Between a servo motor and its planetary gearbox sits a fixed body that joins the two and holds the gearbox's input bearing. Axial positions count from the motor's face toward the gearbox.

- Motor: pilot Ø110 × 3.5, four M8 screws on Ø130 at 45°. Its shaft is already centred by the input hub, so the pilot must not centre it again.
- Input hub: Ø56 from 2 to 20. Its M8 clamp screw, at 11 and 19 mm above the axis, is tightened from the side once the motor is on.
- Shaft seal Ø55 × 7 from 23; ball bearing Ø62 × 14 from 32, which must be free to move 0.5 mm toward the motor.
- Gear housing: face at 38, bore Ø94, six M4 threads on Ø102, dowel slot at the bottom.
- Planet carrier, turning, from 55.
- 38 Nm, 15 kg of motor; a lifting point for the 28 kg drive.
- IP65, within 160 mm square. 1,500 a year.

This is a thick, hollow body with many seats but modest loads, so it is cast in aluminium A356 in a metal mould, turned from both sides and milled to a 122 mm square.

The motor's recess is Ø110.1, a loose fit, because the shaft does the centring. The other side has a tight Ø94.02 spigot, since the bearing must run true to the gears. The bearing seat starts at 31.5, which gives the 0.5 mm of travel, and a circlip groove closes it in front.

The six M4 heads sink 8.5 mm and lie under the motor's pilot, inside its O-ring. At 3.5 kN each they hold 6 × 3.5 × 0.15 × 51 = 161 Nm by friction, against 38 Nm. O-ring grooves in both faces and on the spigot keep water out.

A Ø12 hole in the side leads to the clamp screw. Once the screw is tight, a push-in rubber plug must close the hole, or water gets in there. The M8 thread for an eye is 15 mm deep and stops short of the hub's chamber.

The part in build123d (millimetres):

```python
"""Adapter. Z = 0 is the motor's face; Z points to the gearbox and Y points up."""

from math import cos, radians, sin, tan
from build123d import *

SNUG = 0.02
GLAND_DEPTH = 1.2
GLAND_WIDTH = 2
PITCH = {3: 0.5, 4: 0.7, 5: 0.8, 8: 1.25, 12: 1.75}
CLEAR = {3: 3.4, 4: 4.5, 5: 5.5, 8: 9, 10: 11, 12: 13.5}
ADAPTER_L = 38
X_HUB = 2
BLEND = 3
PILOT_D, PILOT_L, FLANGE_PCD = 110, 3.5, 130  # IEC 60072 flange FF130, form B5
DOWEL_D = 4
DOWEL_HOLE = 6
B6007 = (35, 62, 14)
INPUT_SEAL = (40, 55, 7)
X_INPUT_BEARING = 32
X_INPUT_SEAL = 23
FLOAT = 0.5  # the input bearing follows the rotor as the housing grows
ADAPTER, ADAPTER_CORNER, GEAR_SPIGOT, GEAR_SCREWS, GEAR_PCD = 122, 8, 94, 6, 102
X_EYE = ADAPTER_L / 2
ACCESS_D = 12


def polar(radius, angle):
    return radius * cos(radians(angle)), radius * sin(radians(angle))


def circle_of(pcd, count, start=0):
    return [polar(pcd / 2, start + 360 * k / count) for k in range(count)]


def half_section(outside, inside=None):
    """The half section between two turned contours."""
    points = [*outside, *reversed(inside or [(0, outside[0][1]), (0, outside[-1][1])])]
    with BuildSketch() as section:
        Polygon(*[(d / 2, z) for d, z, *_ in points], align=None)
        for d, z, *corner in points:
            if corner:
                vertex = section.vertices().sort_by_distance((d / 2, z, 0))[0]
                (chamfer if corner[0][0] == "C" else fillet)(vertex, float(corner[0][1:]))
    return Plane.XZ * section.sketch


def groove_section(d, start, end, to):
    return half_section([(max(d, to), start), (max(d, to), end)], [(min(d, to), start), (min(d, to), end)])


def octagon(width, corner, z=0, blend=BLEND):
    """A square with its corners cut off and the edges blended."""
    with BuildSketch() as outline:
        Rectangle(width, width)
        chamfer(outline.vertices(), corner)
        if blend:
            fillet(outline.vertices(), blend)
    return Plane.XY.offset(z) * outline.sketch


class Drilled(BasePartObject):
    """A hole down from the workplane that ends in the drill's point, or flat."""

    def __init__(self, d, depth, flat=False):
        point = 0 if flat else d / 2 / tan(radians(70))
        super().__init__(Solid.revolve(half_section([(d, -depth), (d, 0)], [(0, -depth - point), (0, 0)]).face(), 360, Axis.Z), mode=Mode.SUBTRACT)


class Tapped(BasePartObject):
    """A blind thread down from the workplane; the tap drill goes two pitches deeper."""

    def __init__(self, d, depth):
        core, drilled = d - PITCH[d], depth + 2 * PITCH[d]
        contour = [(core, -drilled), (core, -depth), (d, -depth), (d, 0)]
        super().__init__(Solid.revolve(half_section(contour, [(0, -drilled - core / 2 / tan(radians(70))), (0, 0)]).face(), 360, Axis.Z), mode=Mode.SUBTRACT)


def facing(point, normal):
    return Plane(origin=point, z_dir=normal)


UP, DOWN = (0, 0, 1), (0, 0, -1)
CLIP_62 = (65, 2, -5.5)  # DIN 472
GROOVE_PLAY = 0.1
INPUT_CLIP_AT = X_INPUT_BEARING + B6007[2]
ADAPTER_END, GEAR_SPIGOT_L, GEAR_SINK_D, GEAR_SINK, MOTOR_THREAD, EYE_THREAD = 51, 7, 7.5, 8.5, 18, 13
PILOT_SEAT, CLAMP_ROOM = PILOT_D + 0.1, 80  # the motor centres itself by its shaft in the hub
ADAPTER_OUTSIDE = [(ADAPTER * 1.4, 0), (ADAPTER * 1.4, ADAPTER_L), (GEAR_SPIGOT + SNUG, ADAPTER_L), (GEAR_SPIGOT + SNUG, ADAPTER_L + GEAR_SPIGOT_L, "C0.8"),
                   (74, ADAPTER_L + GEAR_SPIGOT_L), (74, ADAPTER_END, "C0.5")]
ADAPTER_MOTOR_SIDE = [(PILOT_D + 2 * GLAND_WIDTH, 0), (PILOT_D + 2 * GLAND_WIDTH, GLAND_DEPTH), (PILOT_SEAT, GLAND_DEPTH, "C0.3"), (PILOT_SEAT, PILOT_L + 0.5),
                      (CLAMP_ROOM, PILOT_L + 0.5, "C0.5"), (CLAMP_ROOM, X_INPUT_SEAL), (INPUT_SEAL[1], X_INPUT_SEAL, "C0.8"), (INPUT_SEAL[1], X_INPUT_SEAL + INPUT_SEAL[2]),
                      (52, X_INPUT_SEAL + INPUT_SEAL[2])]
ADAPTER_GEAR_SIDE = [(52, X_INPUT_BEARING - FLOAT), (B6007[1], X_INPUT_BEARING - FLOAT), (B6007[1], ADAPTER_END, "C0.5")]
ADAPTER_FACE_GROOVE = (PILOT_D, ADAPTER_L - GLAND_DEPTH, ADAPTER_L, PILOT_D + 2 * GLAND_WIDTH)  # keeps water from the screw holes
ADAPTER_CLIP_GROOVE = (CLIP_62[0], INPUT_CLIP_AT, INPUT_CLIP_AT + CLIP_62[1] + GROOVE_PLAY)
ADAPTER_RING_GROOVE = (GEAR_SPIGOT - 2 * GLAND_DEPTH, ADAPTER_L + 2.5, ADAPTER_L + 2.5 + GLAND_WIDTH)
GEAR_DOWEL_AT = (0, -GEAR_PCD / 2)
CLAMP_L = 18
CLAMP_Y = 19

with BuildPart() as adapter:
    revolve(half_section(ADAPTER_OUTSIDE, ADAPTER_MOTOR_SIDE + ADAPTER_GEAR_SIDE), Axis.Z)
    extrude(octagon(ADAPTER, ADAPTER_CORNER), ADAPTER_END, mode=Mode.INTERSECT)
    revolve(groove_section(*ADAPTER_FACE_GROOVE), Axis.Z, mode=Mode.SUBTRACT)
    revolve(groove_section(*ADAPTER_CLIP_GROOVE, B6007[1]), Axis.Z, mode=Mode.SUBTRACT)
    revolve(groove_section(*ADAPTER_RING_GROOVE, GEAR_SPIGOT + 1), Axis.Z, mode=Mode.SUBTRACT)
    with Locations(*[facing((*p, 0), DOWN) for p in circle_of(FLANGE_PCD, 4, 45)]):
        Tapped(8, MOTOR_THREAD)
    with Locations(*[facing((*p, 0), DOWN) for p in circle_of(GEAR_PCD, GEAR_SCREWS)]):
        Drilled(GEAR_SINK_D, GEAR_SINK, flat=True)
        Hole(CLEAR[4] / 2)
    with Locations(facing((*GEAR_DOWEL_AT, ADAPTER_L), UP)):
        Drilled(DOWEL_D, DOWEL_HOLE)
    with Locations(facing((0, ADAPTER / 2, X_EYE), (0, 1, 0))):
        Tapped(8, EYE_THREAD + 2)
    with Locations(facing((ADAPTER / 2, CLAMP_Y, X_HUB + CLAMP_L / 2), (1, 0, 0))):
        Drilled(ACCESS_D, 32, flat=True)

result = adapter.part
```
